A shoulder pad spreads the pull of a 25 mm strap, and this is its top layer. With the strap's rear end as datum, the pad may lie under it from 46 to 285 mm, over a shoulder that bends by about 100 degrees in all. An elastic slides between strap and cover as the wearer leans. At 95 and 240 mm a tape crosses the strap and must be sewn to the cover on both sides, from 16 mm off the centreline outward. Foam of 4 mm and a lining, as wide as the cover, are glued below. The strap pulls with 20 N in normal wear. Sweat and abrasion are to be expected. Ten a year.

Because the elastic rubs along this layer, I choose polyester coated with polyurethane, 1 mm thick, which is smoother and tougher than the foam under it.

The crossing tapes set the width. They come down 16 mm from the centreline and need a foot to sew, so the cover is 42 mm wide, which gives 5 mm on each side. A wider pad would only add heat and bulk on the shoulder.

It fills the whole length that is free for the pad, from 46 to 285 mm. It lies on the inside of the bend, so it is cut at about 235 mm, some 4 mm shorter than the strap above it. The outline is a plain rectangle, cut flat by laser. The coating must not be PVC, which gives off hydrogen chloride under the beam. Foam and lining have the same width, and each is a few millimetres shorter than the layer above.

CAD program (CadQuery, mm):

```python
"""Shoulder cover, bent as worn: x forward, y up, z across from the strap's centreline.
The strap's rear end, from which the brief measures, lies at SHOULDER_START and not at the origin."""

import math
import cadquery as cq

WEB_T = 1.5
CLOTH_T = 1
PLY = WEB_T + 0.1  # the webbing and a gap of 0.1 to the next layer
SLOT_PLAY = 1  # the pad begins this far past the strap's folded-back end
SHOULDER_START = (-117, 431)
SHOULDER_RISE = 34
SHOULDER_END, SHOULDER_REAR_R, SHOULDER_TOP = 31, 70, 45
CHEST_ARC = (80, 120)
ELASTIC_T = 1
SHOULDER_PAD_W = 42
FOLD_BACK = 45


def arc(turn, radius):
    return math.radians(abs(turn)) * radius, turn


def stepped(length, turn):
    if not turn:
        return cq.Location((length, 0, 0))
    side = length / math.radians(turn)
    return cq.Location((0, side, 0)) * cq.Location((0, 0, 0), (0, 0, 1), turn) * cq.Location((0, -side, 0))


def run_of(steps):
    return sum(length for length, _ in steps)


def first(steps, run):
    """The steps up to that run."""
    taken = []
    for length, turn in steps:
        if run > 1e-6:
            taken.append((min(length, run), turn * min(1, run / length)))
        run -= length
    return taken


def station(course, run, offset):
    """The point at that run, offset to the right of a course."""
    place, steps = course
    for step in first(steps, run):
        place = place * stepped(*step)
    return (place * cq.Location((0, -offset, 0))).toTuple()[0][:2]


SHOULDER_REAR = cq.Location((*SHOULDER_START, 0), (0, 0, 1), SHOULDER_RISE)
SHOULDER_OVER = [(SHOULDER_END, 0), arc(-SHOULDER_RISE, SHOULDER_REAR_R), (SHOULDER_TOP, 0), arc(-CHEST_ARC[0], CHEST_ARC[1])]
CHEST_RUN = run_of(SHOULDER_OVER)
SHOULDER = SHOULDER_REAR, SHOULDER_OVER
ELASTIC_PLY = ELASTIC_T + PLY - WEB_T
NEAR = WEB_T / 2 + ELASTIC_PLY
FAR = NEAR + CLOTH_T

PAD_START = FOLD_BACK + SLOT_PLAY
TOP_START = run_of(SHOULDER_OVER[:2])
TOP_END = run_of(SHOULDER_OVER[:3])
REAR_MID = (PAD_START + TOP_START) / 2
CHEST_MID = (TOP_END + CHEST_RUN) / 2

result = (
    cq.Workplane("XY")
    .moveTo(*station(SHOULDER, PAD_START, NEAR))
    .threePointArc(station(SHOULDER, REAR_MID, NEAR), station(SHOULDER, TOP_START, NEAR))
    .lineTo(*station(SHOULDER, TOP_END, NEAR))
    .threePointArc(station(SHOULDER, CHEST_MID, NEAR), station(SHOULDER, CHEST_RUN, NEAR))
    .lineTo(*station(SHOULDER, CHEST_RUN, FAR))
    .threePointArc(station(SHOULDER, CHEST_MID, FAR), station(SHOULDER, TOP_END, FAR))
    .lineTo(*station(SHOULDER, TOP_START, FAR))
    .threePointArc(station(SHOULDER, REAR_MID, FAR), station(SHOULDER, PAD_START, FAR))
    .close()
    .extrude(SHOULDER_PAD_W / 2, both=True)
)
```
